Behind a robotic mower's front window sit a camera and a depth sensor. Design the housing that holds the window, keeps both dry (IPX6) and fills the visor.

Datum: foot of the front face, on the centre line; x across, v up the face, depth inward, in mm. The visor's opening is 152.7 wide at v 0 and 146.3 at v 55.5, with a crowned top at 59.8. The window pane is 88 x 49 x 1.5, centred at v 27.5. Lenses at v 30: camera 15 across at x -16.5, with a 150° view; depth sensor 9 at x 7.5 and 5 at x 22. Their fronts lie 2.3 deep.

Both modules stand on a metal plate at depth 27.2, with holes at x ±43.5, v 12.5 and 43.5. A 1.5 gasket on the plate works at 1.2. A 20 mm speaker sits at x 61, v 26. 100,000 a year.

The lenses need a dry box whose front stays true to the plate behind. PC-ABS shrinks little and keeps its shape in the sun's heat, and one moulding makes face and box.

The box is 96 x 40 mm with 2.4 mm walls and ends at depth 26. Screws come through the plate into four pillars in the box. Each pillar has a collar, 5.4 mm across, that reaches on to 27.2 and meets the plate, so the gasket is pressed to 1.2 mm beside it. These stops have to stand at the screws: over ribs only 9.5 mm further in, each 100 N that a screw pulls beyond the gasket's own push would bend the 1.5 mm steel plate and lift it by about 0.4 mm midway, but a solid 1.5 mm gasket is squeezed by only 0.3 mm.

The gasket's designer is asked for closed-cell silicone sponge instead, 2 mm thick when free, with 5.8 mm holes for the collars. It is squeezed by 0.8 mm. At about 0.2 MPa on a rim 1.6 mm wide it pushes with 0.3 N/mm, which bows the plate by about 0.2 mm between the screws, so some 0.6 mm of squeeze is left there. The gasket seals outside the collars, so the screws get sealing washers under their heads to keep water from coming in along them.

The pane lies flush in a 1.5 mm recess. Round the camera the floor is sunk another 0.6 mm, over 28 x 22 mm. The lens then sits only 0.2 mm behind that floor, and the wide view is not cut off.

The speaker stays outside the sealed box, behind a grille of 64 holes of 1.3 mm. The other side has the same grille, for symmetry.

CAD program (FreeCAD, mm):

```python
"""Sensor housing. Its face lies at z = 0 and looks along +z."""

import math

import FreeCAD as App
import Part
from FreeCAD import Vector

RIB_DRAFT = math.tan(math.radians(0.6))
ROOT_R = 1.2
SIDES = (1, -1)  # left, right
SMALL_PILOT = 2.3
SMALL_BOSS = 6.2
GASKET_SET = 1.2
FACE_HIGH = 55.5
PANE = (88, 49, 27.5)  # width, height, middle
LENSES, LENS_V = [(-16.5, 15), (7.5, 9), (22, 5)], 30  # x and diameter; height on the face
GRILLE = (51.5, 2.4, 8, 11, 4.2, 8, 1.3)  # first x, pitch, columns, first height, pitch, rows, hole
PANE_SEAM_X = 47.6  # seams between the window's frame and the grilles
POD, POD_DEPTH = (96, 40, 28), 26
POD_SCREWS = [(43.5, 12.5), (43.5, 43.5)]
COLLAR_D = 5.4  # collars round the screws, which stop the metal plate


def both(points):
    """Each point, and its twin on the other side."""
    return [(s * x, y) for x, y in points for s in SIDES]


def outline(rect, grow=0.0, z=0.0):
    """A closed outline of a rounded rectangle (width, length, radius, middle), grown outward."""
    width, length, r, (x, y) = rect
    dx, dy = width / 2 - r, length / 2 - r
    r += grow
    runs = []
    for k, (sx, sy) in enumerate([(1, 1), (-1, 1), (-1, -1), (1, -1)]):
        centre = Vector(x + sx * dx, y + sy * dy, z)
        angles = [math.radians(90 * k + a) for a in (0, 45, 90)]
        runs.append([centre + Vector(r * math.cos(a), r * math.sin(a), 0) for a in angles])
    edges = []
    for run, following in zip(runs, runs[1:] + runs[:1]):
        edges += [Part.Arc(*run).toShape(), Part.LineSegment(run[-1], following[0]).toShape()]
    return Part.Wire(edges)


def prism(rect, z0, z1, draft=0.0, grow=0.0):
    """An outline at z0, drawn to z1; with draft it narrows on the way."""
    if not draft:
        return Part.Face(outline(rect, grow, z0)).extrude(Vector(0, 0, z1 - z0))
    return Part.makeLoft([outline(rect, grow, z0), outline(rect, grow - draft * abs(z1 - z0), z1)], True, True)


def post(at, d, z0, z1, draft=RIB_DRAFT):
    """A round post or hole, d across where it starts; with draft it narrows on the way."""
    base, way, length = Vector(at[0], at[1], z0), Vector(0, 0, math.copysign(1, z1 - z0)), abs(z1 - z0)
    if not draft:
        return Part.makeCylinder(d / 2, length, base, way)
    return Part.makeCone(d / 2, d / 2 - draft * length, length, base, way)


def edges_at(shape, z):
    return [e for e in shape.Edges if all(abs(v.Z - z) < 0.01 for v in e.Vertexes)]


def face_outline():
    """The outline of the face, with its top edge bowed."""
    top, r = FACE_HIGH + 6.2, 800
    a = math.atan2(top - FACE_HIGH, 72.6)
    x, y = r * math.sin(a), top - r * math.sin(a) * math.tan(a)
    right, left = Vector(x, y, 0), Vector(-x, y, 0)
    crown = Vector(0, top - r * (1 / math.cos(a) - 1), 0)
    sides = Part.makePolygon([left, Vector(-72.6, FACE_HIGH, 0), Vector(-75.9, 0, 0),
                              Vector(75.9, 0, 0), Vector(72.6, FACE_HIGH, 0), right])
    return Part.Wire(sides.Edges + [Part.Arc(right, crown, left).toShape()])


PANE_T = 1.5
POD_BACK = -POD_DEPTH - GASKET_SET


def grille_holes():
    x, pitch, columns, v, rise, rows, _ = GRILLE
    return both([(x + pitch * i, v + rise * k) for i in range(columns) for k in range(rows)])


pod = (POD[0], POD[1], 4.5, (0, POD[2]))
screws = both(POD_SCREWS)

housing = Part.Face(face_outline()).extrude(Vector(0, 0, -2.6))
housing = housing.multiFuse([
    prism((POD[0] + 3, PANE[1] + 4, 3, (0, PANE[2])), -2.6, -3.6),
    prism(pod, -2.6, -POD_DEPTH, RIB_DRAFT),
]).removeSplitter()

# the edges round the foot of the pod
feet = [e for e in edges_at(housing, -3.6)
        if abs(e.CenterOfMass.x) < POD[0] / 2 + 1 and abs(e.CenterOfMass.y - POD[2]) < POD[1] / 2 + 1]
housing = housing.makeFillet(ROOT_R, feet)

cavity = prism(pod, -POD_DEPTH, -3.6, RIB_DRAFT, -2.4)
cavity = cavity.makeFillet(ROOT_R, edges_at(cavity, -3.6))
cavity = cavity.cut([post(at, SMALL_BOSS, -POD_DEPTH, -3, -RIB_DRAFT) for at in screws])
housing = housing.cut(cavity)

# the metal plate is screwed down on these
housing = housing.multiFuse([post(at, COLLAR_D, -POD_DEPTH, POD_BACK) for at in screws]).removeSplitter()

housing = housing.cut(prism((PANE[0] + 0.4, PANE[1] + 0.4, 1.7, (0, PANE[2])), -PANE_T, 0))
housing = housing.cut(prism((28, 22, 6, (LENSES[0][0], LENS_V)), -PANE_T - 0.6, 0))

housing = housing.cut([post(at, 3.6, POD_BACK, -14) for at in screws])
housing = housing.cut([post(at, SMALL_PILOT, -14, -2.8) for at in screws])
housing = housing.cut([post((x, LENS_V), d + 0.4, 0, -4, 0) for x, d in LENSES])
housing = housing.cut([post(at, GRILLE[-1], 0, -2.6, 0) for at in grille_holes()])

housing = housing.cut([Part.makeBox(1, FACE_HIGH + 2.5 - 1, 0.5, Vector(s * PANE_SEAM_X - 0.5, 1, -0.5)) for s in SIDES])

result = housing.removeSplitter()
Part.show(result)
```
